This post hangs from a robot's lifting deck and keeps it in place sideways while cams raise it 40 mm. Heights are from the deck plate's underside, deck lowered.

- Deck plate: 12 mm thick, with a 17.5 mm hole. The post must be able to shift a little in it at assembly, then be clamped from above by an M8 screw and a 38 mm washer.
- Bush: self-aligning polymer ball, 25 mm bore, from 14 to 34 mm below the plate.
- The bush's block spans 10 to 50 mm below. A washer on an M8 screw at the post's foot must stop the deck just beyond full lift.
- With the deck off, the post must stay hanging in its bush.

Side load is up to 2.1 kN at mid-stroke. Dry indoor use, no relubrication; 200 a year.

A polymer bush without grease wants a hard, smooth partner, so I start from hardened shaft. The ends and groove are turned and the threads cut, then the post is ground to 24.9 mm, 0.1 under the bush's bore.

At mid-stroke the load acts 44 mm below the deck: 2.1 kN x 44 mm is 92 N m, or 61 MPa in the shaft.

A 16 mm spigot goes into the 17.5 mm hole, so the post can settle 0.75 mm any way before it is tightened. The spigot is 11 mm long in a 12 mm plate, so the washer clamps the plate and not the post's end.

Below the shoulder the post is 91.5 mm long: 50 to the block's underside, 40 of stroke and 1.5 to spare. A circlip groove 12 mm down lets it hang on the ball, 2 mm below its place, while the deck is off.

CAD program (CadQuery, mm):

```python
"""Guide post."""

import cadquery as cq

PITCH = {3: 0.5, 4: 0.7, 5: 0.8, 6: 1, 8: 1.25, 10: 1.5}  # metric coarse threads
LEAD_IN = 0.5
SHELF_T = 12
STROKE = 40
END_THREAD = 18
GUIDE_D = 25
GUIDE_BLOCK = (68, 56, 40)
REST_T = 10
GUIDE_SPIGOT = 16
GUIDE_RUN = 0.1
OVERRUN = 1.5
GUIDE_L = REST_T + GUIDE_BLOCK[2] + STROKE + OVERRUN  # from the deck plate's underside to the washer at the foot
POST_GROOVE, POST_GROOVE_Z = (23.9, 1.3), -REST_T - 2  # DIN 471 25 x 1.2: without the deck, a post hangs by it on its bush


def tap(body, face, m, depth):
    """Blind threads, drilled three pitches deeper."""
    core = round(m - PITCH[m] + 0.01, 1)
    for d, deep in ((m, depth), (core, depth + 3 * PITCH[m])):
        body = body.faces(face).workplane(origin=(0, 0, 0)).hole(d, deep)
    return body


post = (
    cq.Workplane("XY")
    .circle((GUIDE_D - GUIDE_RUN) / 2)
    .extrude(-GUIDE_L)
    .faces("<Z")
    .chamfer(1)
    .faces(">Z")
    .chamfer(LEAD_IN)
    .faces(">Z")
    .workplane(origin=(0, 0, 0))
    .circle(GUIDE_SPIGOT / 2)
    .extrude(SHELF_T - 1)
    .faces(">Z")
    .chamfer(1)
)

groove = (
    cq.Workplane("XY")
    .workplane(offset=POST_GROOVE_Z)
    .circle(GUIDE_D / 2)
    .circle(POST_GROOVE[0] / 2)
    .extrude(POST_GROOVE[1])
)
post = post.cut(groove)

post = tap(post, "<Z", 8, END_THREAD)
post = tap(post, ">Z", 8, END_THREAD)

result = post
```
